Lower half of a greased gearbox that turns a cleaning wheel with up to 1.7 N m. Datum: output shaft's axis; Z from the glass, mm.

- Bearing 13 x 5 at Z 20.5 to 25.5.
- The chassis locates the gearbox in a 17.2 hole, Z 22 to 24, and supports it at Z 37 at (1.4, 50.6), (-19, -19) and (26.4, 4.7). Round the hole the chassis floor is open for air from radius 12 to 32.5, but for four spokes 7 mm wide at 10, 135, 225 and 300° from X.
- Output gear: radius 19.8, Z 27.6 to 35.
- Intermediate gears turn on a 3 mm pin at (6.2, 23.2), from Z 23 up to 47: pinion from Z 28, wheel of radius 13.6 at Z 36 to 42. The pin takes up to 80 N at its lower end.
- Motor and worm lie along X at Y 39.8, Z 39: can 27.7, front face X -10.3 with a plate 25 x 24 x 1; worm 10 across; shaft bush 6 x 4 from X 15.1.
- A cover closes it from above.
- 120,000 a year.

Bearing, pin, motor and bush must keep their places under load, so one stiff moulding in glass-filled nylon holds them all.

It is parted at Z 39, on the motor's axis. The cradle, plate slot and bush seat are then half-round or open, and the motor is laid in from above. One face of the slot is sloped 8°, so closing the cover wedges the plate tight.

The walls are 1.8 mm and follow the gears. The bearing sits in a 12.96 mm bore inside a 17 mm neck, and the same neck centres the gearbox in the chassis. The pin is pressed 4.8 mm deep into a 2.97 mm hole; 80 N on 3 x 4.2 mm of full contact is about 6 MPa. Its boss rises to Z 27.8, just below the pinion.

Lugs 2 mm thick, with their undersides at Z 37, carry the screws to the chassis. Three more take the cover's screws, and two small pins line the halves up.

The part in build123d (millimetres):

```python
"""Gear case."""

import math
from build123d import *

WALL = 2
DRAFT = 1
FINE_DRAFT = 0.6
CORNER, RIB_ROOT = 0.8, 0.5  # radii of the inside corners between walls, and at the roots of thin ribs
SMALL, MEDIUM, LARGE = (2.2, 6.5, 4.2, 1.8), (2.6, 8, 4.9, 2.15), (2.9, 9.5, 5.5, 2.4)
PILOT = {SMALL: 1.75, MEDIUM: 2.05, LARGE: 2.3}
CLEAR = {SMALL: 2.5, MEDIUM: 2.9, LARGE: 3.3}
BOSS = {SMALL: 4.8, MEDIUM: 5.4, LARGE: 6.2}
SPUR_M = 0.8
PINION_N = 12
GEAR_N = 48
WORM_M = 1
WORM_N = 25
WORM_PD = 8
HELIX = math.degrees(math.asin(WORM_M / WORM_PD))
WORM_LEAD = math.pi * WORM_M / math.cos(math.radians(HELIX))
WORM_WHEEL_PD = WORM_N * WORM_LEAD / math.pi
WORM_OD = WORM_PD + 2 * WORM_M
CLUSTER_ANGLE, CLUSTER_R = 75, SPUR_M * (PINION_N + GEAR_N) / 2
CLUSTER = (CLUSTER_R * math.cos(math.radians(CLUSTER_ANGLE)), CLUSTER_R * math.sin(math.radians(CLUSTER_ANGLE)))
WORM_Y, WORM_Z = CLUSTER[1] + (WORM_WHEEL_PD + WORM_PD) / 2, 39
PINION_W = 8
WORM_WHEEL_W = 6
PINION_Z = WORM_Z - WORM_WHEEL_W / 2 - PINION_W
DOWEL_D = 3
DOWEL_Z = 23
TIGHT = 0.03
BEARING_D = 13
BEARING_Z = (20.5, 43)
MOTOR_D = 27.7
MOTOR_SHAFT = 2.29
WORM_OUT = 16.5
MOTOR_X = CLUSTER[0] - WORM_OUT
PLATE_W, PLATE_H, PLATE_T, PLATE_WEDGE = 25, 24, 1, 8
BUSH_X, BUSH_D, BUSH_L = 15.1, 6, 4
CASE_T, CASE_Z, CASE_TOP, GEAR_ROOM, CLUSTER_ROOM, CASE_BOSS = 1.8, 24.5, 46.8, 20.7, 14.5, 17
CASE_END, CASE_FOOT = 13.7, 19


def polar(r, angle, centre=(0, 0)):
    return (centre[0] + r * math.cos(math.radians(angle)), centre[1] + r * math.sin(math.radians(angle)))


CASE_SCREWS = [(7.6, WORM_Y + 10.8), polar(26.5, 140), polar(26.5, 310)]
DRIVE_SCREWS = [(1.4, WORM_Y + 10.8), polar(26.8, 225), polar(26.8, 10)]
CASE_PINS = [polar(GEAR_ROOM + 4, 152), polar(GEAR_ROOM + 4, 298)]
ADD, CUT = Mode.ADD, Mode.SUBTRACT


def drafted(plan, root, tip, draft=DRAFT):
    """A plan raised from the height root to the height tip, leaning in by the draft."""
    up, solids = (0, 0, math.copysign(1, tip - root)), []
    for face in plan.faces():
        solid = Solid.extrude(face.moved(Location((0, 0, root))), (0, 0, tip - root))
        if draft:
            sides = [f for f in solid.faces() if abs(f.normal_at().Z) < 0.5]
            solid = solid.draft(sides, Plane(origin=(0, 0, root), z_dir=up), draft)
        solids.append(solid)
    return solids


def block(plan, root, tip, mode=ADD, draft=DRAFT):
    add(drafted(plan, root, tip, draft), mode=mode)


def peg(d, root, tip, mode=ADD, draft=FINE_DRAFT):
    """A round boss or hole at the current places, d across at its root."""
    with Locations((0, 0, (root + tip) / 2)):
        if not draft:
            Cylinder(d / 2, abs(tip - root), mode=mode)
        else:
            radii = (d / 2, d / 2 - abs(tip - root) * math.tan(math.radians(draft)))
            Cone(*(radii if tip > root else radii[::-1]), abs(tip - root), mode=mode)


def boss(screw, root, tip, r=0):
    """A screw boss with the screw's boss diameter at its tip, and a fillet r at its root."""
    d = BOSS[screw] + 2 * abs(tip - root) * math.tan(math.radians(FINE_DRAFT))
    post(d, root, tip, r) if r else peg(d, root, tip)


def bore(d, mouth, floor, lead=0.3, draft=0):
    """A hole with a lead-in at its mouth."""
    way = math.copysign(1, floor - mouth)
    narrow = d / 2 - abs(floor - mouth) * math.tan(math.radians(draft))
    add(turned([(0, mouth), (d / 2 + lead, mouth), (d / 2, mouth + way * lead), (narrow, floor), (0, floor)]), mode=CUT)


def pilot(screw, mouth, floor):
    bore(PILOT[screw], mouth, floor, draft=FINE_DRAFT)


def turned(profile):
    """The solid that a list of (radius, z) gives about Z."""
    return Solid.revolve(Face(Wire.make_polygon([(r, 0, z) for r, z in profile])), 360, Axis.Z)


def oblong(x0, x1, y0, y1, corner=0):
    with BuildSketch() as plan:
        with Locations(((x0 + x1) / 2, (y0 + y1) / 2)):
            RectangleRounded(abs(x1 - x0), abs(y1 - y0), corner) if corner else Rectangle(abs(x1 - x0), abs(y1 - y0))
    return plan.sketch


def level(shape, z):
    """The edges that lie flat at one height."""
    return [e for e in shape.edges() if all(abs(e.position_at(t).Z - z) < 1e-4 for t in (0, 0.3, 0.5, 1))]


def footed(form, root, r=CORNER):
    """A wall, rib or boss with a fillet all round its foot, where it stands at the height root."""
    size = form.bounding_box()
    slab, back = oblong(size.min.X - 2 * r, size.max.X + 2 * r, size.min.Y - 2 * r, size.max.Y + 2 * r), root + math.copysign(WALL, root - size.center().Z)
    with BuildPart() as foot:
        add(form)
        block(slab, root, back, draft=0)
        fillet([e for e in level(foot, root) if size.min.X - r < e.center().X < size.max.X + r and size.min.Y - r < e.center().Y < size.max.Y + r], r)
        block(slab, root, back, CUT, 0)
    return foot.part


def post(d, root, tip, r=CORNER):
    """A round boss at the current places, d across at its root and filleted there."""
    add(footed(turned([(0, root), (d / 2, root), (d / 2 - abs(tip - root) * math.tan(math.radians(FINE_DRAFT)), tip), (0, tip)]), root, r))


def pocket(plan, mouth, floor, r=CORNER, draft=FINE_DRAFT):
    """A hollow with a fillet round its floor."""
    with BuildPart() as room:
        block(plan, mouth, floor, draft=draft)
        fillet(level(room, floor), r)
    add(room.part, mode=CUT)


def case_plan(grow=0):
    """The room of the gears and the worm."""
    front = MOTOR_X + PLATE_T
    with BuildSketch() as plan:
        Circle(GEAR_ROOM + grow)
        with Locations(CLUSTER):
            Circle(CLUSTER_ROOM + grow)
        add(oblong(front - 0.2 - grow / 2, CASE_END + grow, WORM_Y - 11 - grow, WORM_Y + WORM_OD / 2 + 0.7 + grow))
        add(oblong(front - 0.2 - grow / 2, front + 3.4 + grow, WORM_Y - 11 - grow, WORM_Y + 11 + grow))
        fillet([v for v in plan.vertices() if v.X > front + 1], 1.5 * CORNER + grow / 2)
    return plan.sketch


def case_half(up):
    """What the two halves share: gear room, pocket of the motor plate, cradle of the motor and seat of the bush. up is 1 for the cover."""
    far, hood = (CASE_TOP, WORM_Z + PLATE_H / 2 + 0.1 + CASE_T) if up > 0 else (CASE_Z, CASE_Z)
    front, wide = MOTOR_X + PLATE_T, PLATE_W / 2 + 0.25
    with BuildPart() as half:
        block(case_plan(CASE_T), WORM_Z, far, draft=FINE_DRAFT)
        block(oblong(MOTOR_X - 2.4, front + 2, WORM_Y - wide - 1.7, WORM_Y + wide + 1.7, 0.8), WORM_Z, hood, draft=FINE_DRAFT)
        with BuildPart(mode=Mode.PRIVATE) as seat:
            with Locations((CASE_END + 0.5, WORM_Y, WORM_Z)):
                Cylinder(BUSH_D / 2 + CASE_T, BUSH_L + 2.6, rotation=(0, 90, 0), align=(Align.CENTER, Align.CENTER, Align.MIN))
            split(bisect_by=Plane.XY.offset(WORM_Z), keep=Keep.TOP if up > 0 else Keep.BOTTOM)
        add(seat.part)
        pocket(case_plan(), WORM_Z, far - up * CASE_T)
        with BuildPart(mode=Mode.PRIVATE) as slot:  # a wedge, so that the two halves pinch the plate's corners when they are screwed shut
            block(oblong(MOTOR_X - 2, front + 0.1, WORM_Y - wide, WORM_Y + wide), WORM_Z, WORM_Z + up * (PLATE_H / 2 + 0.3), draft=0.5)
            x, z = polar(1, -up * PLATE_WEDGE)
            split(bisect_by=Plane(origin=(MOTOR_X + TIGHT, 0, WORM_Z + up * PLATE_H / 2), z_dir=(x, 0, z)))
        add(slot.part, mode=CUT)
        block(oblong(MOTOR_X - 3, MOTOR_X + 0.05, WORM_Y - 6, WORM_Y + 6), WORM_Z, hood + up, CUT, 0)
        with Locations(Plane.YZ.location * Pos(WORM_Y, WORM_Z)):
            peg(MOTOR_D + 0.2, MOTOR_X - 3, MOTOR_X + 0.05, CUT, 0)
            peg(BUSH_D, BUSH_X - 0.4, BUSH_X + BUSH_L + 0.1, CUT, 0)
            peg(MOTOR_SHAFT + 0.9, CASE_END - 1, BUSH_X, CUT, 0)
    return half.part


def ears(places, inward=3):
    """Lugs that reach out from the case's wall to screws."""
    with BuildSketch() as plan:
        for x, y in places:
            toward = -90 if y > WORM_Y else math.degrees(math.atan2(-y, -x))
            SlotCenterPoint(polar(inward / 2, toward, (x, y)), (x, y), 6.8)
        add(case_plan(CASE_T / 2), mode=CUT)
    return plan.sketch


floor, seat, thrust = CASE_Z + CASE_T, BEARING_Z[0], PINION_Z - 0.2
with BuildPart() as case:
    add(case_half(-1))
    block(ears(CASE_SCREWS + DRIVE_SCREWS + CASE_PINS), WORM_Z, WORM_Z - WALL, draft=0)
    with Locations(CASE_SCREWS[0]):  # ties the boss beside the worm to the wall
        block(oblong(-2, 2, -4, -1.5), WORM_Z - WALL, WORM_Z - 8, draft=FINE_DRAFT)
    with Locations(*CASE_SCREWS):
        boss(MEDIUM, WORM_Z - WALL, WORM_Z - 8)
        pilot(MEDIUM, WORM_Z, WORM_Z - 6.8)
    with Locations(*DRIVE_SCREWS):
        peg(CLEAR[MEDIUM], WORM_Z - WALL, WORM_Z, CUT, 0)
    with Locations(*CASE_PINS):
        add(turned([(0, WORM_Z), (0.75, WORM_Z), (0.75, WORM_Z + 1.2), (0.45, WORM_Z + 1.5), (0, WORM_Z + 1.5)]))
    add(footed(turned([(0, CASE_FOOT), (CASE_BOSS / 2 - 0.6, CASE_FOOT), (CASE_BOSS / 2 - 0.06, CASE_FOOT + 0.6), (CASE_BOSS / 2, CASE_Z), (0, CASE_Z)]), CASE_Z, RIB_ROOT))
    bore(BEARING_D - 0.04, floor, seat, 0.5)
    peg(BEARING_D - 2.5, CASE_FOOT, seat, CUT, 0)
    with Locations(CLUSTER):
        peg(6.4, CASE_Z, DOWEL_Z - 1.5)
        post(6.4, floor, thrust, RIB_ROOT)
        bore(DOWEL_D - 0.03, thrust, DOWEL_Z)

result = case.part
```
